In a cable gym, a short member ties the rear post to the top of the cage and carries cable loads on the way.

- Ends: it meets two vertical steel faces 396 mm apart. Its axis is 1,826 mm above the floor at the rear face and 91 mm higher at the front.
- Positions below are along the axis from the rear end.
- At 128 mm, a cable eye 20 mm across and 4 mm thick hangs on an M10 cross bolt on the axis. The cable leaves through the underside and pulls down with 920 N.
- At 283 mm, an M10 axle crosses 10 mm above the axis. It carries a pulley holder on each flank, together 920 N down and 920 N along the member toward its front end.
- At 384 mm, a 40 mm wide cross tube sits on top. Pulleys on it pull about 870 N toward the rear end, 55 mm above the axis.
- Indoors, painted. Quantity: 3,000 a year.

The slope follows from the two end heights: 91 mm in 396 mm is 13 degrees. Both ends are sawn at that angle so they lie flat on the vertical faces for welding, which makes the tube 406 mm long on its axis. I use 45 x 45 x 2 mm S235 tube, drilled and powder coated. Its flat sides and top take the pulley holders and the cross tube.

The cable eye hangs inside the tube on its bolt. It enters through a 25 mm hole in the lower wall, which gives the 20 mm eye 2.5 mm all round. The two cross holes are 11 mm.

That entry hole is the weakest place. With all the loads on and the ends taken as simple supports, the bending there is about 128 N·m. The holed section has a modulus of about 2.7 cm³, so the stress is near 47 MPa.

CAD program (CadQuery, mm):

```python
"""Upper beam. z runs along its axis from the rear end to the front; y points to its top."""

from math import cos, radians, tan
import cadquery as cq

PLATE = 4
TAP_PLATE = 10
BEAM = (45, 45, 2)
ROD = 25
HALF = BEAM[0] / 2
M10_HOLE = 11
POST_Y = 455
LOW_END = POST_Y - HALF - TAP_PLATE
UPPER_RISE = 13
ANCHOR_AT = 128
DROP_AT = 283
DROP_UP = 10
UPPER_LENGTH = (LOW_END - HALF - PLATE) / cos(radians(UPPER_RISE))


def length_of(stock, start, end, bevel):
    """Rectangular tube along z, its ends tilted about x."""
    w, h, wall = stock
    spare = 40
    blank = cq.Workplane("XY", origin=(0, 0, start - spare))
    length = end - start + 2 * spare
    outer = blank.rect(w, h).extrude(length).edges("|Z").fillet(2 * wall)
    inner = blank.rect(w - 2 * wall, h - 2 * wall).extrude(length).edges("|Z").fillet(wall)

    rise = h * tan(radians(bevel))
    between_ends = (
        cq.Workplane("YZ")
        .polyline([(-h, start - rise), (h, start + rise), (h, end + rise), (-h, end - rise)])
        .close()
        .extrude(w, both=True)
    )
    return outer.cut(inner).intersect(between_ends)


piece = length_of(BEAM, 0, UPPER_LENGTH, UPPER_RISE)

cross_holes = (
    cq.Workplane("YZ")
    .pushPoints([(0, ANCHOR_AT), (DROP_UP, DROP_AT)])
    .circle(M10_HOLE / 2)
    .extrude(BEAM[0], both=True)
)
rod_hole = cq.Workplane("XZ", origin=(0, -HALF, ANCHOR_AT)).circle(ROD / 2).extrude(-5)

result = piece.cut(cross_holes).cut(rod_hole)
```
